A lifted-out battery must drop back into the same place in a robot's hull, without rattling sideways on rough ground. It measures 186 × 124 × 147 mm, weighs 5.25 kg and stands on a foam frame, 178 × 116 mm outside and 20 mm wide. From the battery's centre, two M6 studs rise from the hull floor 99.5 mm ahead and behind; hexagon posts, 10 mm across flats, screw on to them and hold the battery's top. The tray goes in through an opening of 242 × 132 mm. Bumps reach 3 g. The compartment is dry, and the studs' positions vary by a few tenths after welding. 600 a year.

The posts already confine the battery lengthwise, so the tray only has to hold its sides. A channel does that: one blank of 1.52 mm 5052-H32, laser cut and bent twice.

It is 124.8 mm wide inside, 0.4 mm clear of the battery on each side, and 127.8 mm outside, so it passes the opening. The sides are 25 mm high. At 3 g one side takes 155 N, which even at its top edge bends it with only about 43 MPa.

The base is 218 mm long and reaches past both studs, so the posts clamp it to the floor and it needs no screws of its own. Its 7.5 mm holes absorb the studs' scatter and let the tray be set square before the posts are tightened.

A window of 138 × 76 mm removes the metal inside the foam frame, where nothing rests. In a dry compartment the aluminium stays uncoated.

CAD program (FreeCAD, mm):

```python
"""Battery tray."""

import FreeCAD as App
import Part
from FreeCAD import Vector

THIN = 1.52
THIN_R = 2
BATTERY = (186, 124, 147)
BATTERY_STUD_X = 99.5
STRAP_FOOT_X = 109
PAD_W = 20
BATTERY_PLAY = 0.4


def trough(half_width, bottom, height, radius):
    """A bar along x with its two long bottom edges rounded."""
    bar = Part.makeBox(2 * STRAP_FOOT_X, 2 * half_width, height,
                       Vector(-STRAP_FOOT_X, -half_width, bottom))
    edges = [e for e in bar.Edges
             if abs(e.CenterOfMass.z - bottom) < 1e-6 and e.BoundBox.XLength > STRAP_FOOT_X]
    return bar.makeFillet(radius, edges)


def holes(places, d, depth):
    return [Part.makeCylinder(d / 2, depth, Vector(x, y, 0)) for x, y in places]


STRAP_HOLES = [(-BATTERY_STUD_X, 0), (BATTERY_STUD_X, 0)]
PAD = (BATTERY[0] - 8, BATTERY[1] - 8)
PAD_WINDOW = (PAD[0] - 2 * PAD_W, PAD[1] - 2 * PAD_W)
TRAY_PLAY = 1.5

reach = BATTERY[1] / 2 + BATTERY_PLAY + THIN / 2
outside = trough(reach + THIN / 2, 0, 25, THIN_R + THIN)
inside = trough(reach - THIN / 2, THIN, 25, THIN_R)
tray = outside.cut(inside)

for hole in holes(STRAP_HOLES, 6 + TRAY_PLAY, THIN):
    tray = tray.cut(hole)

window = Part.makeBox(PAD_WINDOW[0], PAD_WINDOW[1], THIN,
                      Vector(-PAD_WINDOW[0] / 2, -PAD_WINDOW[1] / 2, 0))
window = window.makeFillet(10, [e for e in window.Edges if e.BoundBox.ZLength > THIN / 2])
tray = tray.cut(window)

result = tray.removeSplitter()
Part.show(result)
```
